This part closes the anchor on the back of the hand where an air tube enters a finger's first bellows. It snaps down over parts already in place and presses on the cloth round them. From the cloth's face, the common axis of tube and bellows is 9 mm up. The tube is 5 mm in diameter at one end, the bellows' neck 7.6 mm at the other, and the outer ends of the anchor are 19 mm apart. The foot below offers two rows of inward hooks, about 7 mm long. Their undersides are 13.85 mm up, their tops 15.45 mm, and they lie 3.2 to 3.9 mm either side of the middle. Its two sills are 8.3 mm long, 12.3 mm over their outsides and 1.8 mm high. The bowed bellows pries at the anchor with an estimated 110 N mm in each of 100,000 grips. We need 100,000 caps a year.

It goes on last, over a tube and a neck that already lie in place, so it is an open box with a notch in each end that runs down to the rim. The notches are 4.5 and 7.1 mm wide, 0.5 mm under what they straddle, and so pinch both.

The box is ABS, 19 by 15 by 17 mm with 1.2 mm walls. A step of 0.2 mm runs round its lower 6.5 mm. Two ribs under the roof carry ledges that the hooks catch by 0.6 mm. Slots of 8.5 by 1.2 mm in the roof let the mould form the ledges' upper faces, so a plain two-plate tool makes it.

The prying comes back at every grip and bends those ribs at their roots. Two 1 mm braces tie them into a frame, 13.3 mm up and clear of the neck. Four guide ribs leave the sills 0.1 mm at each end, so the cap cannot creep along the hand.

The model, in CadQuery:

```python
"""Base cap."""

import math
import cadquery as cq

ANCHOR_W, ANCHOR_H, ANCHOR_WALL, ANCHOR_CHAMFER, BORE_Z, DRAFT = 15, 17, 1.2, 1, 9, 1
ANCHOR_BLEND, SKIRT_H, SKIRT_STEP = 0.8, 6.5, 0.2  # the edges of a cap's ends are rounded; a fine step runs round a base cap
ANCHOR_L = 19
SLOT_L = 8.5
SLOT_Y, SLOT_W, BLADE_DRAFT = 3.6, 1.2, 0.6
LEDGE_Z = 12.6
LEDGE_H = 1
RIB_T = 1
CATCH = 0.6
SILL_L = 8.3
GUIDE_Y, GUIDE_T, GUIDE_PLAY = 4.6, 1, 0.1  # four ribs take the sills' ends
BRACE_Z, BRACE_DRAFT = 13.3, 2  # two braces tie the ledges' ribs together, clear of the neck
NECK_R = 3.8
NECK_SQUEEZE = 0.25
TUBE_R = 2.5


def cap_block(inset=0):
    block = (
        cq.Workplane("XY")
        .rect(ANCHOR_L - 2 * inset, ANCHOR_W - 2 * inset)
        .extrude(ANCHOR_H - inset, taper=DRAFT)
        .faces(">Z").edges("|X").chamfer(ANCHOR_CHAMFER - inset / 2)
    )
    if not inset:
        block = block.faces("<X or >X").edges("not <Z").fillet(ANCHOR_BLEND)
        outline = (
            cq.Sketch()
            .rect(ANCHOR_L + 2 * SKIRT_STEP, ANCHOR_W + 2 * SKIRT_STEP)
            .vertices()
            .fillet(ANCHOR_BLEND + SKIRT_STEP)
        )
        block = block.union(cq.Workplane("XY").placeSketch(outline).extrude(SKIRT_H, taper=DRAFT))
    return block


def flared_block(length, width, height):
    """A block that widens upwards by the blades' draft, with sharp corners."""
    spread = 2 * height * math.tan(math.radians(BLADE_DRAFT))
    return (
        cq.Workplane("XY")
        .rect(length, width)
        .workplane(offset=height)
        .rect(length + spread, width + spread)
        .loft()
    )


def cap_windows():
    """The two slots in a cap's top: through them the mould forms the ledges that the foot's hooks catch."""
    window = flared_block(SLOT_L, SLOT_W, ANCHOR_H).val()
    return (
        cq.Workplane("XY", origin=(0, 0, LEDGE_Z + LEDGE_H))
        .pushPoints([(0, -SLOT_Y), (0, SLOT_Y)])
        .eachpoint(lambda loc: window.moved(loc))
    )


rib_y, rib_l = SLOT_Y - SLOT_W / 2, SLOT_L - 0.5
notches = ((-1, TUBE_R), (1, NECK_R))

cap = cap_block().cut(cap_block(ANCHOR_WALL))

# ribs under the roof, each with a ledge
rib = (
    cq.Workplane("YZ")
    .polyline([
        (rib_y - RIB_T, LEDGE_Z),
        (rib_y + CATCH / 2, LEDGE_Z),
        (rib_y + CATCH + 0.2, LEDGE_Z + LEDGE_H / 2),
        (rib_y + CATCH + 0.2, LEDGE_Z + LEDGE_H),
        (rib_y, LEDGE_Z + LEDGE_H),
        (rib_y, ANCHOR_H - 1),
        (rib_y - RIB_T, ANCHOR_H - 1),
    ])
    .close()
    .extrude(rib_l / 2, both=True)
)
cap = cap.union(rib).union(rib.mirror("XZ"))

# the braces: a block between the ribs, cored out with draft
braces = (
    cq.Workplane("XY", origin=(0, 0, BRACE_Z))
    .rect(rib_l, 2 * rib_y - RIB_T)
    .extrude(ANCHOR_H - 1 - BRACE_Z)
)
core = (
    cq.Workplane("XY", origin=(0, 0, BRACE_Z))
    .rect(rib_l - 2 * RIB_T, 2 * (rib_y - RIB_T))
    .extrude(ANCHOR_H - ANCHOR_WALL - BRACE_Z, taper=BRACE_DRAFT)
)
cap = cap.union(braces).cut(core)

guide = flared_block(GUIDE_T, (ANCHOR_W - ANCHOR_WALL) / 2 - GUIDE_Y, ANCHOR_H - 1).val()
guides = (
    cq.Workplane("XY")
    .rarray(SILL_L + 2 * GUIDE_PLAY + GUIDE_T, GUIDE_Y + (ANCHOR_W - ANCHOR_WALL) / 2, 2, 2)
    .eachpoint(lambda loc: guide.moved(loc))
)
cap = cap.union(guides).cut(cap_windows())

for way, radius in notches:
    top = radius - NECK_SQUEEZE
    foot = top + BORE_Z * math.tan(math.radians(DRAFT))
    notch = (
        cq.Workplane("YZ", origin=(way * (ANCHOR_L / 2 - ANCHOR_WALL), 0, 0))
        .moveTo(-foot, 0)
        .lineTo(foot, 0)
        .lineTo(top, BORE_Z)
        .threePointArc((0, BORE_Z + top), (-top, BORE_Z))
        .close()
        .extrude(ANCHOR_WALL * 1.4, both=True)
    )
    cap = cap.cut(notch)

result = cap
```
